Close the large service opening at the shoulder end of a hollow robot arm. The opening is Ø230, in a flat milled seat of Ø280 with eight M5 threads on Ø256. A cable leaves the arm on the opening's axis and twists there as the joint turns, so a slit rubber grommet has to be held in the middle; it snaps into a Ø66 hole whose edge is 3 mm thick. Fitters take the cover off to reach the joint's screws and the cable. It must keep out oil mist and dust, and carries only the pull of the cable. 150 robots a year need one each.

The grommet asks for 3 mm sheet, and the cable's pull is small, so the cover is a flat disc. Laser cutting gives the outline, the grommet's hole and the screw holes in one pass. Aluminium 5052-H32 keeps it light at the arm's side and doesn't rust where the coating is scratched; it is powder coated.

The disc is Ø280, flush with the edge of its seat, and overlaps the opening by 25 mm all round. Eight Ø5.5 holes on Ø256 leave 9 mm from their edges to the rim. The screws are 98 mm apart along the edge, close enough for 3 mm sheet to lie flat on the seat. That alone doesn't keep out oil mist, which creeps between sheet and seat. So the cover is laid in a 2 mm bead of liquid gasket, run round the seat on Ø240, in the middle of the 10 mm between the opening and the screw holes, and renewed each time the cover has been off.

The Ø66 hole is central, so the cable stays within a few millimetres of the joint's axis and is mainly twisted. The grommet is slit, so it can be taken out and the cover slid back along the cable.

The model, in CadQuery:

```python
"""Hub cover."""

import cadquery as cq

M5_CLEAR = 5.5
COVER_D = 280
COVER_BOLTS_PCD = 256
COVER_BOLTS_COUNT = 8
COVER_T = 3
GROMMET_D = 66

# The cover is laid in a 2 mm bead of liquid gasket, 240 in diameter, inside the screws
result = (
    cq.Workplane("XY")
    .circle(COVER_D / 2)
    .circle(GROMMET_D / 2)
    .polarArray(COVER_BOLTS_PCD / 2, 0, 360, COVER_BOLTS_COUNT)
    .circle(M5_CLEAR / 2)
    .extrude(COVER_T)
)
```
